When an arm opening of an anaerobic glove box isn't in use, one hand in the sleeve sets this part against the inside of the pane, where it must squeeze a 5 x 5 mm sponge ring to 3.4 mm with 68 N. The opening is an oval 196 x 216 mm, its lower half a half circle about the datum; on that centre runs a 9.92 mm pivot with an O-ring, its head seated 10.4 mm behind the pane's inner face and its shoulder against a turning bar 4.8 mm in front of that face. Two 5 mm pins, 10 mm either side of the axis, reach 5 mm back from the bar and must stop it level when locked and upright after a quarter turn clockwise, seen from the room. The 200 a year also park by the rim, sponge included, in 14 mm slots, and live at 37 °C and 0.5 kPa, to which the sleeve adds up to 7 kPa of suction on the room side while it is being emptied.

Because the cap closes from inside, chamber pressure helps it: 0.0005 MPa x 33,000 mm² = 17 N more on the seal. Suction in the sleeve pulls the same way, with up to 0.007 MPa x 33,000 mm² = 231 N, and the sponge then gives beyond 3.4 mm. Taken as a disc of 108 mm radius held at its rim, the 7 mm plate bends to 1.26 x 0.0075 MPa x (108 / 7)² = 2.2 MPa, which acrylic bears easily. I mill it from acrylic plate, which is still stiff at 37 °C.

The plate is 214 x 234 mm, so it laps the opening by 9 mm all round and leaves a flat land for a 5 mm wide seal. At 7 mm thick plus 5 mm of free sponge, its rim still enters a 14 mm slot.

Two ribs rise 8 mm from the plate and reach 4.6 mm into the opening when the seal is squeezed. One fits the round foot, the other the narrower crown, so the cap centres itself and goes in only upright. They have 0.4 mm of play and 1.5 mm chamfers, since the hand works through a sleeve.

The central boss makes the cap 15 mm thick, 0.2 mm less than the pivot's length, so the bar turns freely. Two quarter-circle grooves, 5.4 mm wide and 5.5 mm deep, stop the pins. The 10 mm bore has a 1 mm lead-in that keeps its edge from cutting the O-ring.

CAD program (build123d, mm):

```python
"""Port cap. The origin is on the pivot's axis in the cap's back face; y points to the crown and z to the room."""

from math import radians, tan
from build123d import *

SIDES = -1, 1
OVAL_SIDE, OVAL_TOP = 30, 40  # centres of the flank and crown arcs
BORE_R = 98
CAP_R, CAP_T, CAP_H, BOSS_R, RIB_R, RIB_ANGLE = 107, 7, 15, 15, 82, 40
KEY_R, KEY_Y, RIB_PLAY, RIB_LEAD = 91, 50, 0.4, 1.5  # second rib, under the crown
PIVOT_BORE = 10
PIN_R = 10
TRACK_W = 5.4
TRACK_DEEP = 5.5
UP = (0, 0, 1)
DOWN = (0, 0, -1)
LOW = (Align.CENTER, Align.CENTER, Align.MIN)


def at(point, z=UP, x=None):
    return Plane(origin=point, x_dir=x, z_dir=z).location


def boss(place, d, h, mode=Mode.ADD):
    with Locations(place):
        Cylinder(d / 2, h, align=LOW, mode=mode)


def oval(r):
    """The ports' outline: a half circle under three arcs."""
    flank = Vector(-OVAL_SIDE, 0) + Vector(OVAL_SIDE, OVAL_TOP).normalized() * (r + OVAL_SIDE)
    with BuildSketch() as outline:
        with BuildLine():
            ThreePointArc((-r, 0), (0, -r), (r, 0))
            right = TangentArc((r, 0), flank, tangent=(0, 1))
            TangentArc(flank, (-flank.X, flank.Y), tangent=right % 1)
            TangentArc((-r, 0), (-flank.X, flank.Y), tangent=(0, 1))
        make_face()
    return outline.sketch


def cap_ribs():
    """One lies in the foot of the pane's opening and one in its crown, so the cap goes in only upright."""
    with BuildSketch() as foot:
        Circle(BORE_R - RIB_PLAY)
        Circle(RIB_R, mode=Mode.SUBTRACT)
        Polygon((0, 0), *[(s * CAP_R * tan(radians(RIB_ANGLE)), -CAP_R) for s in SIDES], align=None, mode=Mode.INTERSECT)
    with BuildSketch() as crown:
        add(oval(BORE_R - RIB_PLAY))
        add(oval(KEY_R), mode=Mode.SUBTRACT)
        split(bisect_by=Plane.XZ.offset(-KEY_Y), keep=Keep.BOTTOM)
    return foot.face(), crown.face()


with BuildPart() as cap:
    extrude(oval(CAP_R), CAP_T)
    extrude(cap_ribs(), CAP_H, UP)
    chamfer(cap.edges().group_by(Axis.Z)[-1], RIB_LEAD)
    boss((0, 0), 2 * BOSS_R, CAP_H)
    with BuildSketch(Plane.XY.offset(CAP_H)):
        for start in -90, 90:
            SlotArc(Edge.make_circle(PIN_R, start_angle=start, end_angle=start + 90), TRACK_W)
    extrude(amount=-TRACK_DEEP, mode=Mode.SUBTRACT)
    with Locations(at((0, 0, 0), DOWN)):  # lead-in for the O-ring
        CounterSinkHole(PIVOT_BORE / 2, PIVOT_BORE / 2 + 1, counter_sink_angle=90)

result = cap.part
```
